- Separates the two live ends of a sealed vacuum capacitor, and is itself part of the vacuum wall.
- Voltage across it: 3 kV peak at 13.56 MHz, with fan-blown air outside.
- Below: the rim of a copper can, 59.9 mm inside and 61.5 mm outside, standing square on the ring's end.
- Above: the flange of a copper cup, flat from 62.4 to 65 mm in diameter.
- Inside: a bellows of 52 mm outside diameter, which moves along the axis and must not touch.
- Air squeezes the ends together with 0.101 MPa over a 65 mm circle, about 335 N.
- Both joints must be vacuum-tight and are made in a furnace, at up to 820 °C. Terminals reach 110 °C in use.
- The product's other parts, with the coiled cable, take 226.5 mm of a room 270 mm high. Each millimetre added here also lengthens the bellows or its supports.
- 2,000 rings a year.

A ceramic insulates, holds a vacuum and survives brazing at 820 °C. I use alumina, pressed and fired, then ground. Its ends are metallized so that the braze wets them.

The ring is 17 mm tall. Along the outside, 3 kV / 17 mm is 0.18 kV/mm on average. More height would give more margin, but would also lengthen the bellows or its supports.

Outside it is 65 mm, level with the cup's flange. The 55 mm bore clears the bellows by 1.5 mm a side and leaves a 5 mm wall. Both copper rims, though of different diameters, therefore land on the flat of the ends. The can's rim covers about 153 mm², so the air's load presses there with at most 335 / 153 = 2.2 MPa, little for alumina.

The shape is a plain ring without holes or threads, so it presses simply and only needs grinding true. All four edges have 0.3 mm chamfers, because sharp ceramic edges chip.

CAD program (CadQuery, mm):

```python
"""Ceramic ring."""

import cadquery as cq

EDGE = 0.3
BODY_D = 65
RING_H = 17
RING_BORE = 55

result = (
    cq.Workplane("XY")
    .circle(BODY_D / 2)
    .circle(RING_BORE / 2)
    .extrude(RING_H)
    .edges("%CIRCLE")
    .chamfer(EDGE)
)
```
